- Keeps a leaf chain wheel in its lane on a fixed 12 mm ground pin.
- Datum: the wheel's middle plane. The wheel is 12 mm wide.
- The wall on the long side is 49 mm from that plane. On the short side it is 7 mm away, and a 1 mm shim washer fills that gap.
- The wheel may float 0.4 mm along the pin at most, and must never be clamped.
- Another chain passes 31 mm from the pin's axis. Chain anchors pass closer, above and below, 11 mm from that axis. Closest is the flat back of the gear rack, 8 mm below that axis; it moves along with the pin.
- Only slight side forces from the chain; the part stands still.
- Slides on by hand during assembly, indoors.
- Needed: 48 a year.

Between wheel and far wall there are 49 − 6 = 43 mm. A plain sleeve 42.8 mm long fills it and leaves 0.2 mm of float, half of what is allowed, so the wheel turns freely and stays in line with its chain.

I turn it from 16 mm round bar and drill it 12.2 mm. The 0.2 mm over the pin lets it slide on by hand. The wall is 1.9 mm, ample for slight side forces, and the outside stays 23 mm clear of the passing chain and 3 mm clear of the chain anchors. At 8 mm from the axis it just touches the rack's back, which does no harm, as neither moves against the other. A thicker bar would keep the pin from going in, so I take bright drawn bar, which is never over 16 mm.

S355 bar is cheap and cuts cleanly. The length is the only other size that matters, so both ends are faced in the lathe, to 42.8 ± 0.1 mm, and broken by 0.3 mm. That leaves 0.1 to 0.3 mm of float; a saw cut can be 0.2 mm out, enough to clamp the wheel, and a burr there would use up the float.

The model, in CadQuery:

```python
"""Short spacer."""

import cadquery as cq

CHANNEL_W = 56
SLIDE_WEB = 16
FORK_GAP = 118
ANCHOR_W = 12
OUTER_LANE = 21
INNER_LANE = 7
PULLEY_PIN = 12
PULLEY_SPACERS = (CHANNEL_W / 2 + OUTER_LANE - 0.2, FORK_GAP / 2 + INNER_LANE - 0.2, FORK_GAP / 2 - INNER_LANE - 0.2)  # how far they reach from the pulley's middle


result = (
    cq.Workplane("XY", origin=(0, 0, ANCHOR_W / 2))
    .circle(SLIDE_WEB / 2)
    .circle((PULLEY_PIN + 0.2) / 2)
    .extrude(PULLEY_SPACERS[0] - ANCHOR_W / 2)
    .edges("%CIRCLE")
    .chamfer(0.3)
)
```
